Between a drone's pusher motor and its plywood firewall goes an adapter, which must let the motor be bolted on first and the pair then be fixed from behind. Measured from the motor's axis, the motor has four M3 threads on a 25 mm circle and a can 42 mm in diameter. The firewall is 4 mm thick, with an opening 34 mm in diameter on the same axis and four M3 clearance holes on a 54 mm circle, at the same angles as the motor's threads. The propeller presses the motor toward the firewall with at most 40 N and twists with 0.6 N m. Production takes 100 a year.

Everything to be joined lies in two parallel planes, so a flat plate is enough: 3 mm aluminium 6061-T6, laser-cut and tumbled to take off the burrs.

A hub 33 in diameter carries the motor's four screws. Their heads lie inside the firewall's 34 opening, so the plate still seats flat. Four arms, 10 wide, reach out to the 54 circle. There the firewall screws' heads clear the motor's can by 3 mm, so a key reaches them from behind with the motor in place.

The load is light. Even if an arm bore on the firewall only at its screw, 10.5 mm from the hub, its 10 N would give 105 N mm on a section modulus of 15 mm³, or 7 MPa. The torque adds under 6 N at each screw. All eight screw holes are 3.4, and the middle has an 11 mm hole.

CAD program (FreeCAD, mm):

```python
"""Cross mount."""

import math

import FreeCAD as App
import Part
from FreeCAD import Vector

M3_CLEAR = 3.4
MOTOR_PCD = 25
CROSS_PCD = 54
CROSS_HUB_D = 33
CROSS_T = 3

Z = Vector(0, 0, 1)

# Slot along x, with its end centres on the cross pitch circle
x = CROSS_PCD / 2
r = 10 / 2
slot = Part.Face(Part.Wire([
    Part.LineSegment(Vector(-x, -r, 0), Vector(x, -r, 0)).toShape(),
    Part.Arc(Vector(x, -r, 0), Vector(x + r, 0, 0), Vector(x, r, 0)).toShape(),
    Part.LineSegment(Vector(x, r, 0), Vector(-x, r, 0)).toShape(),
    Part.Arc(Vector(-x, r, 0), Vector(-x - r, 0, 0), Vector(-x, -r, 0)).toShape(),
])).extrude(Vector(0, 0, CROSS_T))

# The hub's seam is turned to lie inside an arm
hub = Part.makeCylinder(CROSS_HUB_D / 2, CROSS_T).rotated(Vector(), Z, 45)
arms = [slot.rotated(Vector(), Z, turn) for turn in (45, -45)]
cross = hub.multiFuse(arms).removeSplitter()

holes = [Part.makeCylinder(5.5, CROSS_T + 2, Vector(0, 0, -1))]
for circle in (MOTOR_PCD, CROSS_PCD):
    for i in range(4):
        angle = math.radians(45 + 90 * i)
        pos = Vector(circle / 2 * math.cos(angle), circle / 2 * math.sin(angle), -1)
        holes.append(Part.makeCylinder(M3_CLEAR / 2, CROSS_T + 2, pos))
cross = cross.cut(holes)

result = cross
Part.show(result)
```
